A robot arm's elbow is two 100 mm barrels that meet at a right angle, with the outer corner cut away at 45° so that a technician can reach the drive inside. The cover for this opening continues both barrels and closes the corner without a sharp edge, since people work beside it. The opening's rim is an ellipse of 100 × 141 mm. From its centre, four M3 threads lie at ±41 mm along the long axis and ±32.5 mm along the short one. A soft seal on the rim, with a 6.4 mm hole round each thread, needs an even gap of 1.6 mm; except at the screws, keep a radius of 45 mm round both barrel axes free for wiring. It meets knocks and packing dust, and comes off often; 500 a year.

The cover has to match two barrels, soften the corner and survive knocks. A quarter ball of 50 mm radius joins the two half barrels, so the corner itself has no edge. Two other edges would be sharp to a hand: the screw recesses cut the dome at an angle of only 31° on their outer side, and the cap's rim comes to 45° at the ends of its long axis. Both are rounded by 0.5 mm, all the way round. This leaves the seal a flat at least 1.7 mm wide on the rim. PC-ABS is tough, and moulding gives this double curve in one shot.

The mould opens square to the slanted rim. The barrels lean at 45° to that direction and release freely. The screw bosses and their recesses, which run along it, have 1° of draft. The mould parts 0.5 mm above the rim, where the rim's round is widest. The wall is 2.3 mm, which leaves a 47.7 mm radius inside.

Four feet, 6 mm across, stand 1.6 mm below the rim and meet the housing at the screws. They set the seal's gap, however hard the screws are tightened, and the screws press on solid plastic, not on foam.

The screw heads sit in 6.6 mm recesses, on floors 2.3 mm thick above the feet, so nothing stands out from the dome. The holes are 3.4 mm.

The model, in build123d:

```python
"""Elbow cap. z = 0 lies midway in the seal's gap, 0.8 mm above the opening's rim; x runs along the rim's long axis, +z out of the elbow."""

import math
from dataclasses import dataclass
from functools import cache
from build123d import *

PITCH = {2.5: 0.45, 3: 0.5, 4: 0.7, 5: 0.8, 6: 1, 8: 1}  # M8 with its fine pitch
CLEAR = {2.5: 2.9, 3: 3.4, 4: 4.5, 5: 5.5, 6: 6.6}
BOSS = 2.5
FRONT_WALL = 12
CASE_WALL = 6
BELL = 8
SEAL_WIDTH = 4
GENERATOR_HUB = 6
V_RING = 4.5
FELT_GROOVE = 1.5
RIM_GAP = 0.25
CODE_RING = 5
READ_GAP = 0.5
HEAD_HEIGHT = 1.5
BEARING_PLATE = 4
HIGH_SPACER = 9
PCB = 1.6
CLAMP_LENGTH = 30


@dataclass(frozen=True)
class Module:
    """One size of joint drive: strain wave reducer, frameless motor, brake, encoders and board."""
    size: int
    barrel: float  # outside of its housing
    body: float  # outside of reducer, motor case and board
    circle: float  # screw circle of adapter plate and housing ledge
    screw: tuple
    ring: int  # places on that circle
    dowel_angle: float  # of the dowel between motor case and ledge
    pilot: float
    plate: float
    gear: float
    flange: float
    out_circle: float
    out_screw: tuple
    out_bore: float
    out_width: float
    race: float
    roller: float
    rollers: int
    cup: float
    spline: float
    gear_circle: float
    gear_screw: tuple
    gear_screws: int
    motor: float
    motor_bore: float
    journal: float
    tube: float
    brake: float
    brake_height: float
    code_ring: float
    tube_bearing: tuple  # bore and outside of a 6703 or 6705
    # The most that the gear bears as its average torque; the motor gives more at an efficiency of 75 %.
    # The gear's catalogue life holds at a mean of 87, 52 and 31 N m for sizes 25, 20 and 17.
    rated: float
    peak: float

    seat = property(lambda s: s.barrel - 8)
    half_step = property(lambda s: 180 / s.ring)
    spline_pilot = property(lambda s: s.cup + 4)
    case_seal = property(lambda s: s.cup + 7)
    hub_seal = property(lambda s: s.out_bore - 3)
    tube_seat = property(lambda s: s.tube - 1)
    stator = property(lambda s: s.body - 2 * CASE_WALL)
    bearing = property(lambda s: s.journal + 12)
    seal = property(lambda s: s.journal + 8)
    drive = property(lambda s: s.journal - 1)
    flats = property(lambda s: s.journal - 2.4)
    mouth = property(lambda s: s.seat + 2)
    rim = property(lambda s: s.mouth - 2 * RIM_GAP)
    groove = property(lambda s: s.rim - 2 * FELT_GROOVE)
    spacer = property(lambda s: s.brake_height + 8)
    spacer_circle = property(lambda s: s.body - 8)
    board_flat = property(lambda s: s.body / 2 - 5)
    z_case = property(lambda s: s.plate + s.gear)
    z_ledge = property(lambda s: s.z_case + s.flange)
    z_posts = property(lambda s: s.z_ledge + s.plate)
    z_motor = property(lambda s: s.z_case + FRONT_WALL + 1.5)
    z_bell = property(lambda s: s.z_motor + s.motor + 3.5)
    z_brake = property(lambda s: s.z_bell + BELL)
    z_brake_end = property(lambda s: s.z_brake + s.brake_height)
    z_board = property(lambda s: s.z_brake + s.spacer)
    z_ring = property(lambda s: s.z_board - HEAD_HEIGHT - READ_GAP - CODE_RING)
    z_disc = property(lambda s: s.z_board + PCB + HEAD_HEIGHT + READ_GAP)
    z_holder = property(lambda s: s.z_board + PCB + HIGH_SPACER + BEARING_PLATE)
    z_cup = property(lambda s: s.z_case - BOSS - 1)
    z_generator = property(lambda s: s.z_case - s.spline - GENERATOR_HUB)
    z_v_ring = property(lambda s: s.z_generator - V_RING)
    z_track = property(lambda s: s.z_case + SEAL_WIDTH)
    z_cable = property(lambda s: s.z_case + CLAMP_LENGTH - 1)


MIDDLE = Module(size=20, barrel=100, body=76, circle=84, screw=(4, 16), ring=12, dowel_angle=0, pilot=74, plate=8, gear=40, flange=8,
                out_circle=37, out_screw=(5, 16), out_bore=22, out_width=15, race=53, roller=4, rollers=36, cup=50, spline=11,
                gear_circle=68, gear_screw=(3, 40), gear_screws=12,
                motor=30, motor_bore=38, journal=20, tube=14, brake=56, brake_height=14, code_ring=30, tube_bearing=(17, 23), rated=64, peak=107)
CAP_WALL = 2.3
CAP_DRAFT = 1
CAP_RECESS = 6.6
SEAL_GAP = 1.6
ELBOW_LUGS = [(x, y) for x in (41, -41) for y in (32.5, -32.5)]
CAP_FOOT = 6
CAP_EDGE = 0.5  # round of the rim and the recesses, which would else be as keen as 45 and 31 degrees


def above(z):
    return Plane.XY.offset(z)


@dataclass
class Holes:
    """A pattern of like holes in a face. d is the thread's or the finished diameter, depth its full length."""
    name: str
    face: Plane
    points: list
    d: float
    depth: float
    kind: str = "drill"
    through: bool = False
    counterbore: tuple = None
    countersink: float = None

    places = property(lambda h: [Location(h.face) * Pos(*p) for p in h.points])
    drill = property(lambda h: h.d - {"drill": 0, "ream": 0.2, "tap": PITCH.get(h.d)}[h.kind])
    drilled = property(lambda h: h.depth + (0 if h.through else 3 * PITCH[h.d] if h.kind == "tap" else 1))

    def threads(self):
        return [thread(False, self.d, at.position, (at * Pos(0, 0, -self.depth)).position) for at in self.places if self.kind == "tap"]


def thread(male, d, start, end):
    return {"male": male, "d": d, "pitch": PITCH[d], "from": list(start), "to": list(end)}


def drill(*patterns):
    for h in patterns:
        mouth = [(h.d / 2, 0)]
        if h.counterbore:
            mouth = [(h.counterbore[0] / 2, 0), (h.counterbore[0] / 2, -h.counterbore[1]), (h.d / 2, -h.counterbore[1])]
        if h.countersink:
            mouth = [(h.countersink / 2, 0), (h.d / 2, (h.d - h.countersink) / 2)]
        point = [(0, -h.depth)] if h.through else [(h.drill / 2, -h.depth), (h.drill / 2, -h.drilled), (0, -h.drilled - 0.3 * h.drill)]
        tool = Solid.revolve(Face(Wire.make_polygon([(r, 0, z) for r, z in [(0, 0), *mouth, (h.d / 2, -h.depth), *point]])), 360, Axis.Z)
        with Locations(*h.places):
            add(tool, mode=Mode.SUBTRACT)


def lugs(width):
    with BuildSketch() as both:
        for x, y in ELBOW_LUGS:
            SlotCenterPoint((x + math.copysign(3, x), y + math.copysign(4.5, y)), (x, y), width)
    return both.sketch


def dome(radius):
    """The outer corner of the elbow: a quarter ball between two barrels, standing on the slant."""
    with BuildPart() as corner:
        with BuildSketch(Plane.YZ.rotated((0, -45, 0))) as half:
            Circle(radius)
            split(bisect_by=Plane.ZX, keep=Keep.TOP)
        revolve(axis=Axis.Y, revolution_arc=90)
        leg = extrude(half.sketch, -radius - 2)
        mirror(leg, Plane.YZ)
        split(bisect_by=above(SEAL_GAP / 2), keep=Keep.TOP)
    return corner.part


@cache
def elbow_cap_room():
    with BuildPart() as room:
        add(dome(MIDDLE.barrel / 2 - CAP_WALL))
        extrude(lugs(CAP_RECESS + 3.4), MIDDLE.barrel / 2, taper=-CAP_DRAFT, mode=Mode.SUBTRACT)
    return room.part


@cache
def make_elbow_cap():
    seat = SEAL_GAP / 2 + CAP_WALL
    with BuildPart() as cap:
        add(dome(MIDDLE.barrel / 2))
        with BuildSketch(above(seat)):
            with Locations(*ELBOW_LUGS):
                Circle(CAP_RECESS / 2)
        extrude(amount=MIDDLE.barrel / 2, taper=-CAP_DRAFT, mode=Mode.SUBTRACT)
        # While the dome is solid, its only edges of these kinds are the rim and the mouths of the recesses
        fillet([*cap.faces().sort_by(Axis.Z)[0].edges(), *cap.edges().filter_by(GeomType.BSPLINE)], CAP_EDGE)
        add(elbow_cap_room(), mode=Mode.SUBTRACT)
        with Locations(*ELBOW_LUGS):
            Cylinder(CAP_FOOT / 2, SEAL_GAP)
        drill(Holes("cap screws", above(seat), ELBOW_LUGS, CLEAR[3], CAP_WALL + SEAL_GAP, through=True))
    return cap.part


result = make_elbow_cap()
```
